- Outer half of a 1000 V DC solar plug and socket; holds a live 4.0 mm pin. Depths run from the mating face.
- Fixed front: sleeve 12 mm, mouth 9.7 by 5 deep, bore 8.1 by 23 deep.
- Plug barrel: 8.0 by 22.5, flats 7.1 across at the tip, 7.5 at the root; 1.2 mm O-ring on a 7.9 groove, 2.4 deep.
- Two arms face the flats, 5.6 wide, 9.9 long, 6.5 to 8.7 off the axis; hook backs 6.3 deep, undercut 15°. A tool presses them inward.
- Pin collar 6.2 by 2, back at 28.8, needing 0.3 forward play.
- Barbed spring ring, 8.3 free, from 34.85 to 38.75; its tabs reach 6 forward.
- Nut M16 × 1.5 stops at 35.8. At 45.4 sit a seal plug, 11.8 by 2.8, and a clamp ring with six notches, 1.1 × 2.7, on a 13 circle.
- 80 N pull; outdoors, −40 to +90 °C; V-0.
- 2,000,000 a year.

The part must insulate, seal and latch in one piece, so it is injection moulded in black PC V-0. One front slide forms the mouth, the bore and both arm passages, which keeps parting lines off the O-ring's surface. The mouth squeezes the ring by about 22%.

From 11.5 mm deep the bore has two flats, closing to 7.2 mm across at the floor. They stop a turned plug before its arms reach the face. Passages 5.9 mm high take the 5.6 mm arms, and notches from 6.0 mm deep give the hooks 0.3 mm of play. The ledges lean by the hooks' 15°, so a pull draws the hooks outward.

Behind the pin, the bore steps up to 8.2 mm for the spring ring, then to a 12 mm seat, 2.4 mm deep, which squeezes the 2.8 mm seal plug. Six dogs on the end stop the clamp ring turning. The flanks are pocketed from above and below to a 1.6 mm web, so that they cool evenly.

The part in CadQuery (millimetres):

```python
"""Receiver housing, lying along X: the nut's shoulder is at 0, the mating face at -35.8, and the cable leaves toward +X."""

import math
import cadquery as cq

DRAFT, ROOT_R = 0.5, 0.3
SLOPE = math.tan(math.radians(DRAFT))
BODY_R, FLAT_Z, SPINE_R, SPINE_BLEND, WAIST_R = 9.4, 4.7, 5.9, 1.5, 7.0
RECEIVER_L = 35.8
SPINE_X, WAIST_X, RIM_X, RIM_EDGE = -11.4, (-9.2, -6), -1.1, 0.6
POCKET_Y, POCKET_R, WEB = 7.7, 0.4, 1.6  # web between upper and lower pockets
SHORT_POCKET = [(-9.7, 5.8), (-5.2, 5.8), (-3.2, 6.9), (-3.2, POCKET_Y), (-9.7, POCKET_Y)]
LONG_POCKET = [(-23, 5.1), (-12, 5.1), (-12, POCKET_Y), (-23, POCKET_Y)]
THREAD_D, PITCH, THREAD_L, OPEN_TURNS = 16, 1.5, 9.6, 2  # M16 x 1.5
CREST_R, FLANK_R, CORE_R = 7.9, 7.4, 7.0  # the pitch diameter lies 0.23 under the nut's
SEAT_R, SEAT_L, CHAMBER_R, RING_SEAT_R, RING_SEAT_L, RING_STOP_R = 6.0, 2.4, 4.6, 4.1, 7, 3.85
DOGS, DOG_AT, DOG_T, DOG_W = 6, 6.5, 0.9, 2.4  # they centre the claw ring and keep it from turning
CONTACT_X = -7  # the back of each contact's collar, which the retaining tabs catch
END_PLAY = 0.3  # a contact goes this much further in, so that the tabs can drop behind it
KEY_Y, KEY_PLAY, KEY_FROM = 3.55, 0.06, 11.5  # flats on barrel and bore stop a rolled plug before its arms reach the face
SLEEVE_R, MOUTH_R, MOUTH_L, BORE_R, BORE_L, PIN_R = 6.0, 4.85, 5, 4.05, 23, 2.0
NOTCH_FROM, NOTCH_TO, NOTCH_KNEE, NOTCH_BEVEL = 6, 11, 7.2, 2
PASSAGE_Y, PASSAGE_H = 8.1, 5.9
THROAT_R = 0.2
HOOK_RAKE = 15  # hook and ledge are undercut, so that a pull runs through the arm's root
CLAW_BASE = 1.2
COLLAR_R = 3.1
COLLAR_L = 2
TAB_L = 6
RING = dict(strip=0.25, r=RING_SEAT_R + 0.05, sides=4, width=2.6, band=2.5, gap=0.6, bend_r=1.0,
            tongues=[([(-0.5, 0), (-TAB_L, -0.9)], 2.6, [0]), ([(0.4, 0), (1.4, 0.72)], 0.6, [-1, 1])])
RING_X = CONTACT_X + TAB_L + 0.05


def turned(*points):
    """A solid of revolution about X through (x, radius) points, closed to the axis."""
    outline = [(points[0][0], 0), *points, (points[-1][0], 0)]
    return cq.Workplane("XY").polyline(outline).close().revolve(360, (0, 0, 0), (1, 0, 0))


def drafted(x0, x1, r, grows=1):
    """The two ends of a drafted wall of least radius r, which grows with x or against it."""
    wide = r + (x1 - x0) * SLOPE
    return [(x0, r), (x1, wide)] if grows > 0 else [(x0, wide), (x1, r)]


def flats(x0, x1, y):
    """The room between the two key flats, which lie y off the axis at x0 and open toward x1."""
    wide = y + abs(x1 - x0) * SLOPE
    return (
        cq.Workplane("XY")
        .polyline([(x0, y), (x0, -y), (x1, -wide), (x1, wide)])
        .close()
        .extrude(BODY_R, both=True)
    )


def threaded_spigot():
    """The turns that stand clear of the nut are modelled; the same thread runs on under the nut, drawn plain."""
    root, top = (PITCH / 4 + (r - FLANK_R) * math.tan(math.radians(30)) for r in (CORE_R, CREST_R))
    major, plain = THREAD_D / 2, OPEN_TURNS * PITCH
    groove = (
        cq.Workplane("XZ")
        .polyline([(CORE_R, -root), (CREST_R + 0.02, -top), (major + 0.1, -top),
                   (major + 0.1, top), (CREST_R + 0.02, top), (CORE_R, root)])
        .close()
        .sweep(cq.Wire.makeHelix(PITCH, PITCH, major), isFrenet=True)
    )
    along_x = cq.Location((0, 0, 0), (0, 1, 0), 90) * cq.Location((0, 0, 0), (0, 0, 1), 40)
    turns = [groove.val().moved(cq.Location((i * PITCH, 0, 0)) * along_x) for i in range(-1, OPEN_TURNS)]
    blank = turned((0, CREST_R), (plain, CREST_R), (plain + 0.1, major), (THREAD_L - 1, major), (THREAD_L, CORE_R + 0.1))
    dogs = (
        cq.Workplane("YZ", origin=(THREAD_L, 0, 0))
        .polarArray(DOG_AT, 90, 360, DOGS)
        .rect(DOG_T, DOG_W)
        .extrude(CLAW_BASE, taper=DRAFT)
    )
    return cq.Workplane(obj=blank.val().cut(*turns)).union(dogs)


def housing_body(length, pockets):
    """A flattened round bar with a spine, a waist between two cones, pockets and the gland thread."""
    end = (-length, 0, 0)
    slab = cq.Workplane("YZ", origin=end).rect(2 * BODY_R + 1, 2 * FLAT_Z).extrude(length + RIM_X)
    spine = cq.Workplane("YZ", origin=end).circle(SPINE_R).extrude(length + RIM_X)
    bar = (
        cq.Workplane(cq.Plane(origin=end, xDir=(0, 0, 1), normal=(1, 0, 0)))
        .circle(BODY_R)
        .extrude(length + RIM_X)
        .intersect(slab)
        .union(spine)
        .edges("|X")
        .edges(cq.selectors.BoxSelector((-length, 1 - SPINE_R, -BODY_R), (0, SPINE_R - 1, BODY_R)))
        .fillet(SPINE_BLEND)
    )
    outline = [(SPINE_X, 0), (SPINE_X, SPINE_R - 0.1), (WAIST_X[0], WAIST_R), (WAIST_X[1], WAIST_R), (RIM_X, BODY_R),
               (-0.05, BODY_R), (0, THREAD_D / 2 + 0.2), (0, 0), (SPINE_X, 0)]
    profile = (
        cq.Sketch()
        .polygon(outline)
        .vertices(cq.selectors.NearestToPointSelector((0, BODY_R, 0)))
        .fillet(RIM_EDGE)
    )
    waist = cq.Workplane("XY").placeSketch(profile).revolve(360, (0, 0, 0), (1, 0, 0))
    floors = [cq.Sketch().polygon([*pocket, pocket[0]]).vertices().fillet(POCKET_R) for pocket in pockets]
    hollows = (
        cq.Workplane("XY", origin=(0, 0, WEB / 2))
        .placeSketch(*floors)
        .extrude(FLAT_Z, taper=-DRAFT)
        .mirror("XZ", union=True)
        .mirror("XY", union=True)
    )
    return bar.union(waist).cut(hollows).union(threaded_spigot())


def rear_bore(guide_r):
    """The stop and guide of the collar, room for the retaining tabs, the ring's seat, its lead-in and the seal's seat."""
    stop, floor = CONTACT_X - COLLAR_L - END_PLAY, THREAD_L - SEAT_L
    return [(stop, guide_r), *drafted(stop, CONTACT_X - 1, COLLAR_R + 0.1), *drafted(CONTACT_X - END_PLAY, RING_X, RING_STOP_R),
            (RING_X, RING_SEAT_R), *drafted(RING_X + RING["band"], RING_X + RING_SEAT_L, RING_SEAT_R),
            (floor, CHAMBER_R), *drafted(floor, THREAD_L, SEAT_R)]


def raked(y):
    """How far the faces of hook and ledge lean toward the seam at y."""
    return (y - PASSAGE_Y) * math.tan(math.radians(HOOK_RAKE))


def notches():
    front, back, outside = NOTCH_FROM - RECEIVER_L, NOTCH_TO - RECEIVER_L, BODY_R + 0.2
    return (
        cq.Workplane("XY")
        .polyline([(front - THROAT_R, SLEEVE_R), (back, SLEEVE_R), (back, NOTCH_KNEE), (back + NOTCH_BEVEL, outside),
                   *[(front - raked(y), y) for y in (outside, PASSAGE_Y + THROAT_R)], (front - THROAT_R, PASSAGE_Y - 0.05)])
        .close()
        .extrude(BODY_R, taper=-DRAFT)
        .mirror("XY", union=True)
        .mirror("XZ", union=True)
    )


face, floor, guide_r = -RECEIVER_L, BORE_L - RECEIVER_L, PIN_R + 0.1
keyed = turned((face, MOUTH_R), (face + KEY_FROM, MOUTH_R)).union(flats(floor, face, KEY_Y + KEY_PLAY))
bore = turned((face, MOUTH_R + 0.45), *drafted(face + 0.9, face + MOUTH_L, MOUTH_R, -1), (face + MOUTH_L + 0.8, KEY_Y),
              (floor - 1, guide_r), *rear_bore(guide_r + 0.05))
barrel_room = turned(*drafted(face + MOUTH_L, floor - 2.5, BORE_R, -1), (floor, BORE_R)).intersect(keyed)
# passages for the arms
passage_at = (SLEEVE_R + PASSAGE_Y) / 2
passages = (
    cq.Workplane("YZ", origin=(face + NOTCH_FROM + 0.1, 0, 0))
    .pushPoints([(-passage_at, 0), (passage_at, 0)])
    .rect(PASSAGE_Y - SLEEVE_R - 0.02 - 2 * ROOT_R, PASSAGE_H - 2 * ROOT_R)
    .offset2D(ROOT_R)
    .extrude(-NOTCH_FROM - 1, taper=-DRAFT)
)

result = (
    housing_body(RECEIVER_L, [SHORT_POCKET, LONG_POCKET])
    .cut(bore)
    .cut(barrel_room)
    .cut(notches())
    .cut(passages)
)
```
